- Lies between a flat foil heater and the semiconductor wafer below it, in ultra-high vacuum. It carries the foil and evens out its heat.
- The bare tantalum foil rests on it: rings 1.8 mm wide with 1.4 mm gaps, from 17 to 54 mm radius, at up to 70 V and 1,400 °C.
- It hangs under the rim of a molybdenum can, 112 mm inside and 128 mm outside. Three M3 screws enter the rim from below on a 120 mm circle, 120° apart.
- In one of its places a 12 mm lift rod moves up and down through the centre, and a hub on the rod rises to 8 mm below the can's rim.
- Nothing may evaporate from it onto the wafer.
- 12 a year.

Live foil lies directly on this part at up to 1,400 °C, so it has to insulate, stay clean in vacuum and stand the heat. Pyrolytic boron nitride does all three. It also conducts heat well along its plane, which blurs the pattern of 1.8 mm strips and 1.4 mm gaps before it reaches the wafer.

The material is deposited from gas on a graphite form, layer by layer, so a thin, plain shape suits it: a flat disc 1 mm thick. It is 128 mm across, like the can, and lies against the full 8 mm width of the rim.

The screw holes are 4 mm for M3 screws. Molybdenum grows more than the disc, by about 60 × 3.5e-6 × 1,380 = 0.3 mm at the screws if all gets fully hot, and the 0.5 mm of play takes that up. The 26 mm eye clears the lift rod by 7 mm all round and stays inside the foil's first ring.

The part in build123d (millimetres):

```python
"""Heater diffuser. z points up, away from the wafer; the can's rim and the foil lie on the top face, at z = 4."""

from functools import cache
from build123d import *

SS = "stainless steel 304L"
BRIGHT = "stainless steel"
HERE = Pos(0, 0, 0)
CUT = Mode.SUBTRACT


def up(z):
    return Pos(0, 0, z)


def turn(angle):
    return Rot(0, 0, angle)


def circle_of(n, pcd, at=HERE, start=None):
    """Places on a bolt circle; they straddle the x axis unless a start is given."""
    return [at * turn((180 / n if start is None else start) + k * 360 / n) * Pos(pcd / 2, 0, 0) for k in range(n)]


def rod(d, z0, z1, *at, mode=Mode.ADD):
    with Locations(*[a * up((z0 + z1) / 2) for a in at or [HERE]]):
        Cylinder(d / 2, abs(z1 - z0), mode=mode)


def hole(d, z0, z1, *at):
    rod(d, z0, z1, *at, mode=CUT)


def outline_of(points, plane=Plane.XY):
    """A closed outline; a third number rounds that corner."""
    with BuildSketch(plane) as outline:
        with BuildLine():
            Polyline(*[p[:2] for p in points], close=True)
        make_face()
        for x, y, r in (p for p in points if len(p) == 3):
            fillet(outline.vertices().sort_by_distance((x, y, 0))[0], r)
    return outline.sketch


def turned(profile, *at, mode=Mode.ADD):
    """Revolves a closed (radius, z) profile."""
    with BuildPart() as body:
        revolve(outline_of(profile, Plane.XZ), Axis.Z)
    with Locations(*(at or [HERE])):
        add(body.part, mode=mode)


def stepped(z0, steps, *at, bore=0, mode=Mode.ADD):
    """A turned body from z0 through (diameter, up to z) steps."""
    profile, z = [(bore / 2, z0)], z0
    for d, to in steps:
        profile += [(d / 2, z), (d / 2, to)]
        z = to
    turned(profile + [(bore / 2, z)], *at, mode=mode)


PIECES = {}


def listed(**entry):
    """Enters make_<piece> in the parts list under its own name."""
    def enter(function):
        folder = function.__name__.removeprefix("make_")
        words = " ".join(w.upper() if w in ("a", "b") or w[:2] == "cf" else w.capitalize() if w[1:2].isdigit() else w for w in folder.split("_"))
        make = cache(function)
        make.title = words[0].upper() + words[1:]
        PIECES[make.title] = entry if "bought" in entry else {"folder": folder, **entry}
        return make
    return enter


def made(material=SS, finish=BRIGHT, **more):
    return listed(material=material, finish=finish, **more)


REFLECTOR_D = 128
HEATER_EYE = 26
FOIL_Z = 4
DIFFUSER_T = 1
DIFFUSER_SCREWS = circle_of(3, 120)


@made("ceramic PBN", "white ceramic")
def make_heater_diffuser():
    with BuildPart() as p:
        stepped(FOIL_Z - DIFFUSER_T, [(REFLECTOR_D, FOIL_Z)], bore=HEATER_EYE)
        hole(4, 0, FOIL_Z, *DIFFUSER_SCREWS)
    return p.part


result = make_heater_diffuser()
```
